An outside spring drive turns the shaft of a sealed SF6 switch through one removable piece, 600 a year, which must fit in a single angular position at both ends. Measured forward from the shaft's face, which has a 19 mm hexagon socket with one corner filled, 32 mm deep and opening to 23 mm, two bushes of 20 mm bore have their outer flange faces at 7.5 and 64.5 mm, two 20 x 3 mm O-rings lie at 31 and 41 mm, and the drive's crank needs a 16 mm hexagon, one side, opposite the socket's filled corner, left round at 18 mm diameter, from 76 to 92 mm, then a 14 mm pilot to 105 mm with an M6 thread. It carries 75 N m through 120° for 3,000 operations, holds back 1.2 bar, takes 67 N of outward thrust from the shaft, and may float 0.5 mm endwise.

The smallest section that carries the torque is the 16 mm hexagon. Taken as a 16 mm round it sees 16 x 75 / (π x 0.016³) = 93 MPa, which 42CrMo4 bears easily. The same steel can be hardened where the O-rings rub: the 19.96 mm track is induction hardened and ground, so 3,000 operations don't score it.

Gas and spring push outward with 0.12 x 314 + 67 = 105 N. A solid collar, 30 mm across and 7.5 mm thick, takes that on the inner bush. Its other face covers the socket's 23 mm mouth and seats the shaft. A circlip groove at the outer end only has to stop the stub moving inward; with a 1 mm shim the float is 0.3 mm.

The inner hexagon is 18.92 mm with one corner cut off, and 30 mm long, so the collar seats before it bottoms. The drive's hexagon stays within 18 mm, and a 2 mm cone behind it opens the O-rings as the stub is pushed through. The circlip groove follows through both O-rings, and square edges 0.48 mm deep could nick them. Both edges are therefore rounded to 0.2 mm, and polished after the track is ground. That leaves 0.28 mm of flat wall for the circlip, which is enough, as it bears none of the outward thrust.

The part in CadQuery (millimetres):

```python
"""Drive stub. Its tip is z = 0: pilot, hexagon for the drive's crank, seal track, thrust collar, hexagon for the coupling."""

from math import cos, radians, tan
import cadquery as cq

SHAFT_FRONT_X = -556
ANCHOR_L = 32
COUPLING_HEX = 19
JOURNAL_D, RUN_PLAY = 20, 0.04  # running fit
END_FLOAT = 0.2  # between shim and circlip groove; the circlip's play of 0.1 in its groove adds to it
BUSH_FLANGE_D, BUSH_FLANGE_T = 30, 1.5
SEAT_X = -613
CARTRIDGE_L = 48
CARTRIDGE_FLANGE_T = 6
CARTRIDGE_X = SEAT_X - CARTRIDGE_FLANGE_T
CIRCLIP_BORE = 19
CIRCLIP_GROOVE = 1.3
CIRCLIP_EDGE = 0.2  # radius of the groove's edges, which pass through both O-rings; polished after grinding
SHIM = (20, 28, 1)  # DIN 988, between circlip and bush
CIRCLIP_X = CARTRIDGE_X - BUSH_FLANGE_T - SHIM[2] - END_FLOAT - CIRCLIP_GROOVE
STUB_TIP_X = -661
PILOT_D, PILOT_L, STUB_THREAD = 14, 13, (6, 12)
DRIVE_D, DRIVE_HEX, DRIVE_L = 18, 16, 16  # takes the spring drive's crank
STUB_COLLAR_X = SEAT_X + CARTRIDGE_L + BUSH_FLANGE_T
STUB_HEX, STUB_HEX_L = COUPLING_HEX - 2 * RUN_PLAY, ANCHOR_L - 2
STUB_HEX_ROOT = 0.5
PITCH = {4: 0.7, 6: 1, 8: 1.25, 10: 1.5}
TAP_DRILL = {4: 3.3, 6: 5, 8: 6.8, 10: 8.5}
DRILL_POINT = 118  # degrees
TAP_RUNOUT = 3  # pitches drilled beyond a blind thread
MOUTH = 0.3  # chamfer of a hole
RELIEF_DEPTH, RELIEF_W, RELIEF_R = 0.3, 2.5, 0.6  # DIN 509 E, at a ground shoulder


def turned(*points):
    """A round piece about Z, from its half section as (radius, z)."""
    return cq.Workplane("XZ").polyline(points).close().revolve(360, (0, 0, 0), (0, 1, 0))


def keyed_hexagon(flats, length):
    """A hexagon with one corner cut off, so that it mates one way only. It stands on z = 0, flats toward y, its corners turned off at the top."""
    corner = flats / 2 / cos(radians(30))
    rim = corner + 0.1
    high = (rim - flats / 2) * tan(radians(35))
    key = cq.Workplane("XY").box(flats, 2 * flats, length, centered=(False, True, False)).translate((-1.5 * flats, 0, 0))
    return (
        cq.Workplane("XY")
        .polygon(6, 2 * corner)
        .extrude(length)
        .intersect(turned((0, 0), (rim, 0), (rim, length - high), (flats / 2 - 0.1, length), (0, length)))
        .cut(key)
    )


def drill_tip(d):
    return d / 2 / tan(radians(DRILL_POINT / 2))


def tapped(size, depth):
    """A blind tapped hole from z = 0 upward, with its chamfer and core hole."""
    core, end = TAP_DRILL[size], depth + TAP_RUNOUT * PITCH[size]
    return turned(
        (0, 0), (size / 2 + MOUTH, 0), (size / 2, MOUTH), (size / 2, depth),
        (core / 2, depth), (core / 2, end), (0, end + drill_tip(core)),
    )


def drive_flats():
    """Five flats of a hexagon. The sixth side stays round, so that the drive's crank fits one way only; it lies opposite the cut corner of the coupling's hexagon"""
    corner = DRIVE_HEX / 2 / cos(radians(30))
    points = [(DRIVE_HEX, 0), (0, corner), (-DRIVE_HEX / 2, corner / 2), (-DRIVE_HEX / 2, -corner / 2), (0, -corner)]
    return (
        cq.Workplane("XY", origin=(0, 0, PILOT_L))
        .polyline(points)
        .close()
        .extrude(DRIVE_L)
        .intersect(cq.Workplane("XY", origin=(0, 0, PILOT_L)).circle(DRIVE_D / 2).extrude(DRIVE_L))
    )


pilot, drive, journal, groove, collar = PILOT_D / 2, DRIVE_D / 2, (JOURNAL_D - RUN_PLAY) / 2, CIRCLIP_BORE / 2, BUSH_FLANGE_D / 2
track, clip, shoulder, back = PILOT_L + DRIVE_L, CIRCLIP_X - STUB_TIP_X, STUB_COLLAR_X - STUB_TIP_X, SHAFT_FRONT_X - STUB_TIP_X
ramp = RELIEF_DEPTH / tan(radians(15))
relief = journal - RELIEF_DEPTH

# seal track, circlip groove, grinding relief and thrust collar
body = (
    cq.Workplane("XZ")
    .moveTo(0, track)
    .lineTo(drive, track)
    .lineTo(journal, track + 2)
    .lineTo(journal, clip - CIRCLIP_EDGE)
    .tangentArcPoint((journal - CIRCLIP_EDGE, clip), relative=False)
    .lineTo(groove, clip)
    .lineTo(groove, clip + CIRCLIP_GROOVE)
    .lineTo(journal - CIRCLIP_EDGE, clip + CIRCLIP_GROOVE)
    .tangentArcPoint((journal, clip + CIRCLIP_GROOVE + CIRCLIP_EDGE), relative=False)
    .lineTo(journal, shoulder - RELIEF_W)
    .lineTo(relief, shoulder - RELIEF_W + ramp)
    .lineTo(relief, shoulder - RELIEF_R)
    .tangentArcPoint((relief + RELIEF_R, shoulder), relative=False)
    .lineTo(collar, shoulder)
    .lineTo(collar, back)
    .lineTo(0, back)
    .close()
    .revolve(360, (0, 0, 0), (0, 1, 0))
)

hex_root = cq.selectors.BoxSelector((-12, -12, back - 0.1), (12, 12, back + 0.1), boundingbox=True)
result = (
    body.union(keyed_hexagon(STUB_HEX, STUB_HEX_L).translate((0, 0, back)))
    .union(drive_flats())
    .union(turned((0, 0), (pilot - 1.5, 0), (pilot, 1.5), (pilot, PILOT_L), (0, PILOT_L)))
    .edges(hex_root)
    .fillet(STUB_HEX_ROOT)
    .cut(tapped(*STUB_THREAD))
)
```
